Guide blocks are slid onto a gantry robot's beam from its far end. After that the end has to be closed, so that nothing can run off the rails and nobody can reach the open tube.

Measured from the centre of the tube's end face:
- Tube 200 × 200 mm. A 12 mm bulkhead is welded in flush with its end, with a 60 mm hole in the middle and four M8 threads at ±50 mm both ways.
- Rails and rack on its front face stand up to 49 mm out; the carriage's back plate runs between 52 and 72 mm out, and reaches from 14 mm below the tube to 206 mm above it.
- A support under the tube reaches 12 mm past the tube's end. Its top is level with the tube's underside as far as the front face, and 21 mm lower in front of that.
- The part must come off with hand tools.
- It takes knocks only; shock absorbers stop the carriage before it.
- Workshop air. Thirty a year.

One flat plate can close the tube and screen the rail ends together. It is laser-cut from 12 mm S235 and painted. It covers the tube's end but for 2 mm at top and bottom, and runs on 75 mm past the front face, so it hides the rails and the rack and reaches past the carriage's 72 mm. The carriage's back plate is taller than the tube and still shows above and below. That makes it 275 × 196 mm and 5.0 kg, light enough for one hand.

With its lower edge level with the tube's underside, it would meet the support with no gap. The 9 mm holes let it rise by only 0.5 mm, while a 200 mm tube may be 1.6 mm under size, which brings the support 0.8 mm nearer to the screws. So the lower edge lies 2 mm above the underside: on the smallest tube, with the plate hanging 0.5 mm low on its screws, 2 - 0.8 - 0.5 = 0.7 mm is still left. The upper edge is 2 mm short as well, so that the plate fits with either face out; only the tube's own wall shows there. At 12 mm thick it ends flush with the support's end. Four plain 9 mm holes take M8 screws, and nothing is welded, because the blocks must be able to come off again. The two front corners, which stand free, are rounded to 15 mm.

CAD program (build123d, mm):

```python
"""Bridge far plate."""

from build123d import *

THIN = 12
CLEARANCE = {5: 5.5, 6: 6.6, 8: 9, 10: 11, 12: 13.5, 16: 17.5}


def grid(dx, dy, x=0, y=0):
    return [(x + i * dx / 2, y + j * dy / 2) for i in (-1, 1) for j in (-1, 1)]


BRIDGE_END_SCREWS = grid(100, 100)
CARRIAGE_FRONT = 705
BRIDGE, BRIDGE_X = 200, 530
BRIDGE_BACK = BRIDGE_X - BRIDGE / 2
SUPPORT_GAP = 2  # over the support below; the same at the top, so that either face can go outward


def drilled(face, points, d, depth=None):
    with Locations(face), Locations(*points):
        Hole(d / 2, depth)


with BuildPart() as part:
    with BuildSketch() as outline:
        with Locations((-BRIDGE / 2, 0)):
            Rectangle(CARRIAGE_FRONT - BRIDGE_BACK, BRIDGE - 2 * SUPPORT_GAP, align=(Align.MIN, Align.CENTER))
        fillet(outline.vertices().group_by(Axis.X)[-1], 15)
    extrude(amount=THIN)
    drilled(Pos(Z=THIN), BRIDGE_END_SCREWS, CLEARANCE[8])

result = part.part
```
